A robot's battery must slide out sideways through a hatch, without tools inside the body. Design the tray.

Datum: midway between two runners, at the lower face of their slots; x along the slide, the hatch at -x.
- Runners: x = -155 to 155. Slots 3 mm high, open at y = ±107, with floors at ±117.5.
- Removable washers at both ends of each runner reach in to y = ±115. They must stop the tray going in at x = 155, and keep it from falling when it is drawn out 200 mm.
- The closed door's foam presses at x = -171.5, up to 110 mm high, and should hold the tray in.
- Battery: 300 x 175 x 106 mm, 9 kg, centred at x = 3. Two straps over it each need an M4 thread at y = ±99, at x = -117 and 123.

Floor joints can double the weight. There are 16 mm free underneath, but only 4 mm over the hatch's sill. Damp air; 10 a year.

The slots take a flat sheet, so the tray is 2 mm 5052, laser-cut and bent once. It has 1 mm of play in the slots' height.

Most of it is 228 mm wide and passes between the washers with 1 mm on each side. From x = 45 to 155 it has ears out to y = ±117, which the washers catch. They stop the tray at x = 155 on the way in, and after 200 mm on the way out. The last 110 mm then still lie in the runners and keep it level. With the hatch-side washers off, it comes out whole.

At the hatch the sheet turns up 60 mm. This lip meets the door's foam, and a 100 x 26 mm slot in it takes a hand.

A window under the battery saves weight. Of the two strips left to cross from runner to runner, the narrower is 57 mm wide; at double weight it sees about 73 MPa, against a yield near 190. Clinch nuts give the straps their M4 threads, since 2 mm is too thin to tap. Their bodies stand 2 mm below the sheet, and pass the hatch's sill with 2 mm to spare.

CAD program (CadQuery, mm):

```python
"""Battery tray."""

import cadquery as cq

CLINCH = {4: (5.4, 7.9), 5: (6.4, 8.7)}  # shank and body of a self-clinching nut
FRAME_X = 165
FRAME_T = 10
FRAME_OUT = FRAME_X + FRAME_T / 2
COVER_T = 1.5
BATTERY = (300, 175, 106)
BATTERY_X = 3
STRAP_X = 120
STRAP_W = 25
TRAY_T = 2
TRAY_HALF = 114
EAR_HALF = 117
EAR_L = 110
PULL_H = 60
PULL_SLOT = (100, 26)
RUNNER = (310, 20, 25)

STRAP_FOOT = BATTERY[1] / 2 + 11.5
DOOR_X = FRAME_OUT + COVER_T


def make_battery_tray():
    """A drawer behind the left door, whose foam presses on its pull lip. Its ears meet a washer at each end of the runners. Here z = 0 is the sheet's upper face, 2 mm above the lower face of the slots."""
    # A bent sheet with an inside radius of one thickness
    tray = (
        cq.Workplane("XZ")
        .moveTo(-DOOR_X, PULL_H)
        .lineTo(-DOOR_X, TRAY_T)
        .tangentArcPoint((-DOOR_X + 2 * TRAY_T, -TRAY_T), relative=False)
        .lineTo(RUNNER[0] / 2, -TRAY_T)
        .lineTo(RUNNER[0] / 2, 0)
        .lineTo(-DOOR_X + 2 * TRAY_T, 0)
        .tangentArcPoint((-DOOR_X + TRAY_T, TRAY_T), relative=False)
        .lineTo(-DOOR_X + TRAY_T, PULL_H)
        .close()
        .extrude(TRAY_HALF, both=True)
    )
    ears = (
        cq.Workplane("XY")
        .center(RUNNER[0] / 2 - EAR_L / 2, 0)
        .rect(EAR_L, 2 * EAR_HALF)
        .extrude(-TRAY_T)
    )
    grip = (
        cq.Workplane("YZ", origin=(-DOOR_X, 0, PULL_H - PULL_SLOT[1]))
        .slot2D(*PULL_SLOT)
        .extrude(TRAY_T)
    )
    window = (
        cq.Workplane("XY")
        .center(BATTERY_X, 0)
        .rect(2 * (STRAP_X - STRAP_W), BATTERY[1] - 2 * 25)
        .extrude(-TRAY_T)
        .edges("|Z")
        .fillet(12)
    )
    strap_holes = (
        cq.Workplane("XY")
        .center(BATTERY_X, 0)
        .rarray(2 * STRAP_X, 2 * STRAP_FOOT, 2, 2)
        .circle(CLINCH[4][0] / 2)
        .extrude(-TRAY_T)
    )
    return tray.union(ears).cut(grip).cut(window).cut(strap_holes)


result = make_battery_tray()
```
